This piece closes the top of a robot arm's floor stand, a 250 mm square steel tube with 8 mm walls and 14 mm corners, and carries the arm's foot; 3,000 are needed a year. From the tube's centre, the foot has bolt holes for M10 at (±80, ±80) mm, a 6 mm dowel hole at (88, -45) and a matching slot at (-88, -45), and users want two M8 fixings for brackets at (104, -15) and (104, 30). The bolts are M10 x 35 and clamp 15 mm of foot and washer, nobody can reach inside the tube to hold a nut, and the foot brings a tilting moment of about 470 N m in work and, in a crash, a twist of about 890 N m, in a shop with coolant and oil.

With no access for nuts, the piece itself must hold the threads. I make it from 20 mm S235, so the bolts engage over 35 - 15 = 20 mm, two diameters. Tilting in work adds at most 470 / 0.226 = 2.1 kN to a bolt, when the arm points over a corner.

The outline repeats the tube's 250 mm square and 14 mm corners, and is laser cut. Welding moves the plate, so the four M10 threads, two M8 threads and two dowel holes are finished on the welded stand. The dowel holes are reamed 0.02 mm under 6 mm to grip their pins. The foot's slot takes up any error in their spacing.

The upper edge gets a 0.5 mm chamfer because hands meet it. Paint protects the steel from coolant.

CAD program (CadQuery, mm):

```python
"""Pedestal top."""

import cadquery as cq

PRESS = 0.02
PLATE_BREAK = 0.5
COLUMN_W = 250
COLUMN_R = 14
TOP_T = 20
FOOT_PITCH = 160
DOWEL_D = 6
DOWEL_SPOTS = [(88, -45), (-88, -45)]

top = (
    cq.Workplane("XY")
    .rect(COLUMN_W, COLUMN_W)
    .extrude(TOP_T)
    .edges("|Z")
    .fillet(COLUMN_R)
    .faces(">Z")
    .edges()
    .chamfer(PLATE_BREAK)
)

# foot bolts
top = (
    top.faces(">Z")
    .workplane(origin=(0, 0, TOP_T))
    .rect(FOOT_PITCH, FOOT_PITCH, forConstruction=True)
    .vertices()
    .hole(10)
)

# spare holes
top = (
    top.faces(">Z")
    .workplane(origin=(0, 0, TOP_T))
    .pushPoints([(104, -15), (104, 30)])
    .hole(8)
)

# dowels
top = (
    top.faces(">Z")
    .workplane(origin=(0, 0, TOP_T))
    .pushPoints(DOWEL_SPOTS)
    .hole(DOWEL_D - PRESS)
)

result = top
```
